The wrist head of a welding robot swings between two fork beams, 132 mm apart inside, with seal bosses at y ±62 round the bend axis. Please design its housing. Origin at the wrist centre, x to the tool, y along the bend axis.

- Front: a plate with a Ø118 spigot closes it at x 86 and carries the Ø108 roll reducer, whose back is at x 66.
- A Ø46 tube runs through the middle, with a Ø60 ring gear at x 56 to 62.
- The gear's pinion lies at y 43, in two 28 mm bearings between x 20 and 53, and is driven by mitre gears on the bend axis.
- -y side: the bend reducer's output, Ø58, face at y -52, pilot Ø16, seven M5 on Ø27.
- +y side: a trunnion with a Ø28 pilot. A 28 mm sealing cap, 4 mm thick and pressed into the same bore at y 26 to 30, shuts the mitre gears off from the torch cable's gap.

The torch cable enters from behind. Bend torque peaks at 74 N m. IP67, greased gears, 400 a year.

The head has to hold two crossing axes in line and stay light, so it is a sand casting in A356, milled from the front and both sides, with one grease hole drilled from behind.

The front is a 128 mm square, which leaves just under 2 mm to each beam. Behind it two cheeks reach back to the bend axis, with about 50 mm between them for the torch cable. The trunnion's 28 mm bore and the reducer's 16 mm pilot are finished from the +y side in one set-up, because together they define the bend axis.

From the front, stepped bores take the reducer, the gears and a seal on the tube. The +y cheek also holds the pinion's bearings. Outside their seat only 2.7 mm of wall remains, the price of the narrow fork.

Seven M5 at 6.5 kN hold 7 × 6.5 kN × 0.15 × 13.5 mm = 92 N m against 74. Chamfers at the front and trunnion bores hold O-rings, and threaded holes let grease in and out.

CAD program (CadQuery, mm):

```python
"""Wrist housing."""

import math
import cadquery as cq

PITCH = {3: 0.5, 4: 0.7, 5: 0.8, 6: 1.0, 8: 1.25, 10: 1.5, 12: 1.75}  # ISO coarse threads
DOWEL = {3: 10, 4: 12, 6: 16, 8: 20, 10: 24}  # ISO 2338: the length that goes with each diameter
DRAFT = 1.5
STOCK = 3  # on cast faces that are machined
TIGHT = 0.01
WIDE = 0.04  # on a seat over 100, too large for the boring head: milled to G7, not H7
ORIGIN = [(0, 0)]


def facing(way, level):
    """The plane that looks along "+X" ... "-Y" at that level."""
    sign = 1 if way[0] == "+" else -1
    return cq.Plane(*{"X": ((level, 0, 0), (0, 1, 0), (sign, 0, 0)), "Y": ((0, level, 0), (1, 0, 0), (0, sign, 0))}[way[1]])


def places(plane, points):
    """Points on a plane, counted along the piece's own axes whichever way the plane looks."""
    hand = 1 if sum(plane.yDir.toTuple()) > 0 else -1
    return [cq.Location(plane) * cq.Location((u, hand * v, 0)) for u, v in points]


def polar(r, angle):
    return r * math.cos(math.radians(angle)), r * math.sin(math.radians(angle))


def ring(d, count, start=0):
    return [polar(d / 2, start + k * 360 / count) for k in range(count)]


def grid(w, h):
    return [(i * w / 2, j * h / 2) for i, j in ((1, 1), (-1, 1), (-1, -1), (1, -1))]


def quartered(corners):
    """Those corners, repeated at each quarter turn."""
    return [(*polar(math.hypot(x, y), math.degrees(math.atan2(y, x)) + turn), r) for turn in (0, 90, 180, 270) for x, y, r in corners]


def anticlockwise(corners):
    corners = [(*c, 0)[:3] for c in corners]
    return corners if sum(a[0] * b[1] - a[1] * b[0] for a, b in zip(corners, [*corners[1:], corners[0]])) > 0 else corners[::-1]


def neighbours(corners):
    """For each corner: where it is, its radius, and the ways back and on."""
    for before, (x, y, radius), after in zip([corners[-1], *corners], corners, [*corners[1:], corners[0]]):
        here = cq.Vector(x, y)
        yield here, radius, (cq.Vector(*before[:2]) - here).normalized(), (cq.Vector(*after[:2]) - here).normalized()


def outline(corners, plane="XY"):
    """A closed wire through corners (x, y) or (x, y, radius)."""
    spots = []
    for here, radius, back, on in neighbours(anticlockwise(corners)):
        half = back.getAngle(on) / 2
        leg, bulge = radius / math.tan(half), radius / math.sin(half) - radius
        spots.append((here + back * leg, here + (back + on).normalized() * bulge, here + on * leg) if radius else (here,))
    last = spots[0][0]
    wire = cq.Workplane(plane).moveTo(last.x, last.y)
    for spot in spots:
        if (spot[0] - last).Length > 1e-5:
            wire = wire.lineTo(spot[0].x, spot[0].y)
        if len(spot) == 3:
            wire = wire.threePointArc(spot[1], spot[2])
        last = spot[-1]
    return wire.close()


def inset(corners, by):
    """The same outline, that much further in."""
    moved = []
    for here, radius, back, on in neighbours(anticlockwise(corners)):
        convex = 1 if on.cross(back).z > 0 else -1
        there = here + (back + on).normalized() * (convex * by / math.sin(back.getAngle(on) / 2))
        moved.append((there.x, there.y, max(radius - convex * by, 2) if radius else 0))
    return moved


def spun(profile, plane="XY"):
    """A profile of (radius, height) or (radius, height, corner radius), revolved about the plane's z."""
    body = outline(profile, "XZ").revolve(360, (0, 0, 0), (0, 1, 0))
    return cq.Workplane(obj=body.val().moved(cq.Location(cq.Plane.named(plane))))


def prism(corners, z0, z1, draft=0, edge=0, plane="XY"):
    """An outline drawn from z0 to z1, narrowing by draft, with its far edge rounded."""
    body = outline(corners).extrude(abs(z1 - z0), taper=draft)
    if edge:
        body = body.faces(">Z").edges().fillet(edge)
    if z1 < z0:
        body = body.mirror("XY")
    return cq.Workplane(obj=body.val().moved(cq.Location(cq.Plane.named(plane)) * cq.Location((0, 0, z0))))


def across(corners, y0, y1, draft=0, edge=0):
    """A side view (x, z) drawn from y0 to y1."""
    return prism(corners, -y0, -y1, draft, edge, "XZ")


def along(corners, x0, x1, draft=0, edge=0):
    """An end view (y, z) drawn from x0 to x1."""
    return prism(corners, x0, x1, draft, edge, "YZ")


def cutters(tool, plane, at):
    """The metal that a feature takes away at each of its places."""
    return [tool.val().moved(place) for place in places(plane, at)]


def land(plane, at, size, over=8):
    """A milled flat."""
    return cutters(cq.Workplane("XY").rect(*size).extrude(over), plane, at)


def seat(plane, at, d, depth, over=0, lead=0):
    """A bore or spot face."""
    r = d / 2
    profile = [(0, -depth), (r, -depth), (r, -lead), (r + lead, 0), (r + lead, over), (0, over)]
    return cutters(spun(list(dict.fromkeys(profile))), plane, at)


def drill(plane, at, d, depth):
    r = d / 2
    return cutters(spun([(0, -depth - r * math.tan(math.radians(20))), (r, -depth), (r, 0), (0, 0)]), plane, at)


def tap(plane, at, d, depth, through=False):
    if through:
        return drill(plane, at, d, depth)
    r, deep = d / 2 - PITCH[d] / 2, depth + 3 * PITCH[d]
    return cutters(spun([(0, -deep - r * math.tan(math.radians(20))), (r, -deep), (r, -depth), (d / 2, -depth), (d / 2, 0), (0, 0)]), plane, at)


def machine(part, features):
    """Cuts the features from the part."""
    for feature in features:
        for tool in feature:
            part = part.cut(cq.Workplane(obj=tool))
    return part


def dowel_hole(plane, at, d):
    """For half of a dowel."""
    return drill(plane, at, d, DOWEL[d] / 2 + 0.5)


J5_OUTPUT = 58
J5_SPIGOT = 16
J5_FACE = -22
J5_OUTPUT_SCREWS = ring(27, 8, 180)[1:]
J5_DOWEL = ring(27, 8, 180)[:1]
J6_FLANGE = 108
J6_TUBE = 46
J6_REAR = 47
J6_SHOULDER = 62
J6_SEAT = 75

BEAM_LAND = 74
J5_ZERO = [(55.5, 17)]
HEAD_HALF = 64
HEAD_FACE = 86
CHEEK_IN = 27
CHEEK_FACE = 60
CHEEK_R = 41
HEAD_SQUARE = quartered([(HEAD_HALF, 22, 20), (60, 35, 20), (60, 60, 18), (35, 60, 20), (22, HEAD_HALF, 20)])
HEAD_SCREWS = grid(100, 100)
PLATE_DOWEL = [(39, -55)]
MODULE = 1
PINION_TEETH = 28
RING_TEETH = 58
PINION_Y, PINION_TIP = MODULE * (PINION_TEETH + RING_TEETH) / 2, MODULE * (PINION_TEETH / 2 + 1)
MITRE_BACK = 20
MITRE_ROOM = 28
MITRE_WAY = 25
PINION_BEARING = (12, 28, 8)
HUB_SEAL = (J6_TUBE, 54, 4)
PLATE_SPIGOT, REDUCER_ROOM, GEAR_ROOM, GEAR_FLOOR = 118, J6_FLANGE + 3, 98, 53  # the pinion's way stays inside the spigot's bore and its O-ring
TRUNNION_SCREWS, RETAINER_SCREWS, GEAR_ROOM_PLUG = [polar(19, a) for a in (75, 145, 215, 285)], [(38, 21), (38, -21)], (0, 40)
SHIM = 0.3  # under the pinion's bearings and retainer, and under the trunnion: chosen from 0.1 to 0.5 to set each mitre's apex and the backlash
J5_SEAT = BEAM_LAND + J5_FACE
WRIST_CUTS = [
    # plate face
    land(facing("+X", HEAD_FACE), ORIGIN, (260, 260)),
    # spigot bore
    seat(facing("+X", HEAD_FACE), ORIGIN, PLATE_SPIGOT + WIDE, HEAD_FACE - J6_SEAT + 1, 0, 2),  # the lead-in holds the plate's O-ring
    # reducer room
    seat(facing("+X", J6_SEAT - 1), ORIGIN, REDUCER_ROOM, J6_SEAT - 1 - J6_SHOULDER),
    # gear room
    seat(facing("+X", J6_SHOULDER), ORIGIN, GEAR_ROOM, J6_SHOULDER - GEAR_FLOOR),
    # pinion way
    seat(facing("+X", J6_SEAT - 1), [(PINION_Y, 0)], 2 * PINION_TIP + 1, J6_SEAT - 1 - GEAR_FLOOR),
    # seal seat
    seat(facing("+X", GEAR_FLOOR), ORIGIN, HUB_SEAL[1], HUB_SEAL[2], 0, 0.5),
    # tube way
    seat(facing("+X", GEAR_FLOOR - HUB_SEAL[2]), ORIGIN, J6_TUBE + 2, 4),
    # pinion bearing seat
    seat(facing("+X", GEAR_FLOOR), [(PINION_Y, 0)], PINION_BEARING[1] - TIGHT, GEAR_FLOOR - MITRE_BACK + SHIM, 0, 0.5),
    # mitre way
    seat(facing("+X", MITRE_BACK - SHIM), [(PINION_Y, 0)], MITRE_WAY, MITRE_BACK - SHIM - 2),
    # retainer screws
    tap(facing("+X", GEAR_FLOOR), RETAINER_SCREWS, 4, 9),
    # grease outlet
    tap(facing("+X", GEAR_FLOOR), [GEAR_ROOM_PLUG], 8, GEAR_FLOOR - J6_REAR, True),
    # plate screws
    tap(facing("+X", HEAD_FACE), HEAD_SCREWS, 4, 11),
    dowel_hole(facing("+X", HEAD_FACE), PLATE_DOWEL, 3),
    # cheek face
    seat(facing("+Y", CHEEK_FACE - SHIM), ORIGIN, 2 * CHEEK_R + 10, 0, 5),
    # mitre room
    seat(facing("+Y", CHEEK_FACE - SHIM), ORIGIN, MITRE_ROOM, CHEEK_FACE - CHEEK_IN + 3, 0, 2 - SHIM),  # the lead-in holds the trunnion's O-ring
    # J5 pilot bore
    drill(facing("+Y", 3 - CHEEK_IN), ORIGIN, J5_SPIGOT, J5_SEAT - CHEEK_IN + 5),
    # trunnion screws
    tap(facing("+Y", CHEEK_FACE - SHIM), TRUNNION_SCREWS, 4, 10),
    # cheek face
    seat(facing("-Y", -CHEEK_FACE), ORIGIN, 2 * CHEEK_R + 10, 0, 5),
    # J5 reducer seat
    seat(facing("-Y", -CHEEK_FACE), ORIGIN, J5_OUTPUT + 2, CHEEK_FACE - J5_SEAT),
    # J5 pilot bore
    seat(facing("-Y", -J5_SEAT), ORIGIN, J5_SPIGOT, 0.5, 0, 0.5),
    # J5 screws
    tap(facing("-Y", -J5_SEAT), J5_OUTPUT_SCREWS, 5, 15),
    dowel_hole(facing("-Y", -J5_SEAT), J5_DOWEL, 4),
    # zero pin hole
    drill(facing("+Y", HEAD_HALF), J5_ZERO, 4, 8),
]
# grease inlet
WRIST_GREASE = [tap(facing("-X", -CHEEK_R), [(PINION_Y, 0)], 8, CHEEK_R - MITRE_ROOM / 2 + 1, True)]  # over the mitres and through the pinion's open bearings to the gear room


def wrist_outer():
    top = HEAD_FACE + STOCK
    outer = along(inset(HEAD_SQUARE, -0.2), top, 58, DRAFT, 8)
    outer = outer.union(spun([(0, J6_REAR), (54, J6_REAR, 8), (62, 62), (0, 62)], "YZ"))
    cheek = [(70, -54), (70, 54), (20, CHEEK_R + 2, 60), (-CHEEK_R, CHEEK_R - 2, CHEEK_R - 3), (-CHEEK_R, 2 - CHEEK_R, CHEEK_R - 3), (20, -CHEEK_R - 2, 60)]
    for side in (1, -1):
        front = [(72, side * (CHEEK_IN - 3)), (72, side * 70), (-50, side * 70), (-50, side * (CHEEK_IN - 0.8))]
        outer = outer.union(
            across(cheek, side * 10, side * 72)
            .intersect(prism(front, -70, 70))
            .intersect(along(inset(HEAD_SQUARE, 0.5), 71, -50, 1))
        )
    return outer


def wrist_rooms():
    tube, gears, reducer, step = J6_TUBE / 2 - 2, GEAR_ROOM / 2 - STOCK, REDUCER_ROOM / 2 - STOCK, J6_SHOULDER + STOCK
    return spun([(0, J6_REAR - 1), (tube, J6_REAR - 1), (tube + 0.5, GEAR_FLOOR + STOCK), (gears, GEAR_FLOOR + STOCK, 3), (gears, step), (reducer, step, 3), (reducer, HEAD_FACE + STOCK),
                 (reducer - 1, HEAD_FACE + 25), (0, HEAD_FACE + 25)], "YZ")


wrist = wrist_outer().cut(wrist_rooms())

result = machine(wrist, WRIST_CUTS + WRIST_GREASE)
```
